Please draw the handle for a five-place liquid selector. We make 20 a year. The places are 72° apart and click; drag and click together need 0.22 N m.

The stem is 6 mm in diameter and ends 11 mm outside a fixed collar of 21 mm diameter. Its last 9 mm have a flat, 2.5 mm from the axis. The handle must point away from the flat, and it must not rub on the collar. The operator usually stands to one side of the stem's axis and sees the handle's flank rather than its end, so the setting has to be readable from both. Fingers may carry dilute acid or alkali.

A pointer that is also the grip shows the setting from the end and, by a mark on each flank, from the side. The handle is about 27 mm long and 10.5 mm wide. It reaches 16.5 mm from the axis at the pointing end and 10.5 mm at the other, so the direction can be felt as well. At the long end 0.22 N m takes 13 N.

I mill it from black acetal: a mould would never pay for 20 a year. The ends are rounded, and the outer edges have a 0.6 mm chamfer.

The 6 mm socket is 10.5 mm deep. On a stem that stands out 11 mm this leaves 0.5 mm to the collar. An M3 set screw enters from the short end, 5.5 mm up, and presses on the flat.

The height of 16 mm gives the fingers a flank to hold. One shallow 3 mm dot marks the pointer on the end face, and each flank has another, 4 mm from the long end. Both flanks need theirs: in two of the five places a single marked flank would be turned away from the operator. The short end stays bare, as a like dot there would leave open which end points.

The part in build123d (millimetres):

```python
"""Selector handle. The stem's axis is z; z = 0 is the inner face, 0.5 mm outside the collar, and z runs outward. The handle points to +y."""

import math
from collections import namedtuple
from build123d import *

UP = (0, 0, 1)
DOWN = (0, 0, -1)
FORE = (0, 1, 0)
RIGHT = (1, 0, 0)
LEFT = (-1, 0, 0)
ORIGIN = (0, 0, 0)
ON = (Align.CENTER, Align.CENTER, Align.MIN)
PITCH = {2: 0.4, 2.5: 0.45, 3: 0.5, 4: 0.7, 5: 0.8}
MOUTH = 0.3  # the chamfer on a hole that a dowel enters or a hand meets
DOWEL_SLOT_L = 4
SEAL_LEAD = 0.9
SEAL_LEAD_ANGLE = 20
SEAL_LEAD_RISE = SEAL_LEAD * math.tan(math.radians(SEAL_LEAD_ANGLE))
Bore = namedtuple("Bore", "kind points way d depth through pitch", defaults=(False, 0))


def drilled(points, way, d, depth, through=False):
    return [Bore("drill", points, way, d, depth, through)]


def flat_bottomed(points, way, d, depth):
    return [Bore("flat", points, way, d, depth)]


def tapped(points, way, m, depth, through=False, pitch=None):
    pitch = pitch or PITCH[m]
    return drilled(points, way, m - pitch, depth + 3 * pitch * (not through), through) + [Bore("tap", points, way, m, depth, through, pitch)]


STEM_D = 6
LEVER_W = 10.5
LEVER_H = 16
HANDLE_ENDS = (-10.5, 16.5)
LEVER_SOCKET = 10.5
LEVER_SET_Z = 5.5


def lever_outline(ends):
    (low, high), x = ends, LEVER_W / 2
    return [(-x, low + 1.2, 1), (0, low - 0.6, 11), (x, low + 1.2, 1), (x, high - 1.2, 1), (0, high + 0.6, 11), (-x, high - 1.2, 1)]


def lever_holes(ends):
    return (flat_bottomed([ORIGIN], UP, STEM_D, LEVER_SOCKET) + [Bore("sink", [ORIGIN], UP, STEM_D + 0.6, 0.3)]
            + tapped([(0, ends[0], LEVER_SET_Z)], FORE, 3, -ends[0] - 1.5)
            + flat_bottomed([(0, ends[1] - 4, LEVER_H)], DOWN, 3, 0.5))  # the pointer's dot


HANDLE_OUTLINE = lever_outline(HANDLE_ENDS)
LEVER_EDGE = 0.6
HANDLE_HOLES = lever_holes(HANDLE_ENDS) + [b for x, way in ((-LEVER_W / 2, RIGHT), (LEVER_W / 2, LEFT))
                                           for b in flat_bottomed([(x, HANDLE_ENDS[1] - 4, LEVER_H / 2)], way, 3, 0.5)]  # a dot on each flank, at the end that points


def arcs_and_lines(corners):
    """An outline as (start, end) lines and (start, middle, end) arcs."""
    points, bends = [Vector(u, v) for u, v, _ in corners], []
    for k, (p, corner) in enumerate(zip(points, corners)):
        a, b = (points[k - 1] - p).normalized(), (points[(k + 1) % len(points)] - p).normalized()
        r, half = corner[2], math.radians(a.get_angle(b)) / 2
        bends.append((p + a * (r / math.tan(half)), p + (a + b).normalized() * (r / math.sin(half) - r), p + b * (r / math.tan(half))))
    runs = [run for k, bend in enumerate(bends) for run in ((bends[k - 1][2], bend[0]), bend)]
    return [run for run in runs if (run[0] - run[-1]).length > 1e-6]


def pad(corners, plane, amount, mode=Mode.ADD, taper=0):
    with BuildSketch(plane) as sketch:
        with BuildLine():
            for run in arcs_and_lines(corners):
                Line(*run) if len(run) == 2 else ThreePointArc(*run)
        make_face()
    extrude(sketch.sketch, amount=amount, dir=plane.z_dir, taper=taper, mode=mode)


def pad_z(corners, z0, z1, mode=Mode.ADD):
    pad(corners, Plane.XY.offset(z0), z1 - z0, mode)


def dowel_slot(b):
    with BuildSketch(Plane(b.points[0], x_dir=RIGHT, z_dir=b.way)) as slot:
        SlotOverall(DOWEL_SLOT_L, b.d)
    with BuildSketch(Plane(b.points[0], x_dir=RIGHT, z_dir=b.way)) as mouth:
        SlotOverall(DOWEL_SLOT_L + 2 * MOUTH, b.d + 2 * MOUTH)
    extrude(slot.sketch, amount=b.depth, mode=Mode.SUBTRACT)
    extrude(mouth.sketch, amount=2 * MOUTH, taper=45, mode=Mode.SUBTRACT)


def holes(bores):
    for b in bores:
        if b.kind == "slot":
            dowel_slot(b)
            continue
        with Locations(*[Plane(p, z_dir=b.way).location for p in b.points]):
            if b.kind == "lead":
                Cone(b.d / 2 + SEAL_LEAD_RISE, b.d / 2, b.depth, align=ON, mode=Mode.SUBTRACT)
                continue
            if b.kind == "sink":
                Cone(b.d / 2, 0, b.d / 2, align=ON, mode=Mode.SUBTRACT) if b.depth >= b.d / 2 else Cone(b.d / 2, b.d / 2 - b.depth - 0.1, b.depth + 0.1, align=ON, mode=Mode.SUBTRACT)
                continue
            Cylinder(b.d / 2, b.depth, align=ON, mode=Mode.SUBTRACT)
            if b.kind == "drill" and not b.through:
                with Locations((0, 0, b.depth)):
                    Cone(b.d / 2, 0, 0.3 * b.d, align=ON, mode=Mode.SUBTRACT)  # the drill's point


outline = HANDLE_OUTLINE
bores = HANDLE_HOLES

with BuildPart() as piece:
    pad_z(outline, 0, LEVER_H)
    chamfer(piece.faces().sort_by(Axis.Z)[-1].edges(), LEVER_EDGE)
    holes(bores)

result = piece.part
```
